- Carries a suction cup for game stones and yields when the cup lands.
- Datum: the top face of its guide, on which it rests.
- Guide: 6 mm bore, 28 long, brass.
- Above the guide: a 9 mm chamber, 19 deep, closed at the top except for the vacuum duct.
- Spring in that chamber: 7.5 outside, 6.3 inside, 16 long as fitted, 5.2 N; it goes solid at 6.
- Cup: M4 male thread, 4.5 long; its seat hangs 35 below the guide's lower end.
- Travel: at least 5 mm, without crushing the spring.
- Vacuum of 0.6 bar passes through it to the cup.
- The cup is changed by hand tools.
- 1,200 a year, dry indoor use.

One turned piece does the sliding, the stopping and the sucking. A hardenable stainless, 420, runs well in brass and does not rust. The shank is 5.95 mm for a free slide in the 6 mm guide.

A collar of 8.5 × 3 mm rests on the guide and carries the spring. Above it a 6 mm pin, 8 mm long, centres the spring. The pin also ends the stroke: its tip meets the chamber's roof after 8 mm, when the spring is still 8 mm long and not solid.

The duct is drilled from both ends, because 74 mm is deep for one small drill: 4 mm from the top, 3.3 mm from below. The 3.3 is also the tapping size for the cup's M4 thread. Two flats, 5 mm across, take a spanner when the cup is changed. They stay below the guide even at full stroke.

CAD program (CadQuery, mm):

```python
"""Stem, upright as in use. z = 0 is the top of the collar; the guide's top face, the datum, is at z = -3."""

import cadquery as cq

LEAD_IN = 0.5
STEM = 6
STEM_LENGTH = 66
STEM_HEAD = (8.5, 3)
STEM_STROKE = 8
STEM_FLATS = (5, 8 - STEM_LENGTH, 14 - STEM_LENGTH)


def spanner_flats(flats, z0, z1):
    return (
        cq.Workplane("XY", origin=(0, 0, z0))
        .pushPoints([(way * flats, 0) for way in (1, -1)])
        .rect(flats, 2 * flats)
        .extrude(z1 - z0)
    )


stem = (
    cq.Workplane("XY")
    .circle(STEM_HEAD[0] / 2)
    .extrude(-STEM_HEAD[1])
    .edges("%CIRCLE")
    .chamfer(LEAD_IN)
    .faces(">Z")
    .workplane()
    .circle(STEM / 2)
    .extrude(STEM_STROKE)
    .faces(">Z")
    .edges()
    .chamfer(LEAD_IN)
    .faces("<Z")
    .workplane()
    .circle((STEM - 0.05) / 2)
    .extrude(STEM_LENGTH - STEM_HEAD[1])
    .faces("<Z")
    .edges()
    .chamfer(LEAD_IN)
    .cut(spanner_flats(*STEM_FLATS))
    .faces("<Z")
    .workplane()
    .cboreHole(3.3, 4, 6, 33)
    .faces(">Z")
    .workplane()
    .hole(4, STEM_LENGTH + STEM_STROKE - 32.5)
)

result = stem
```
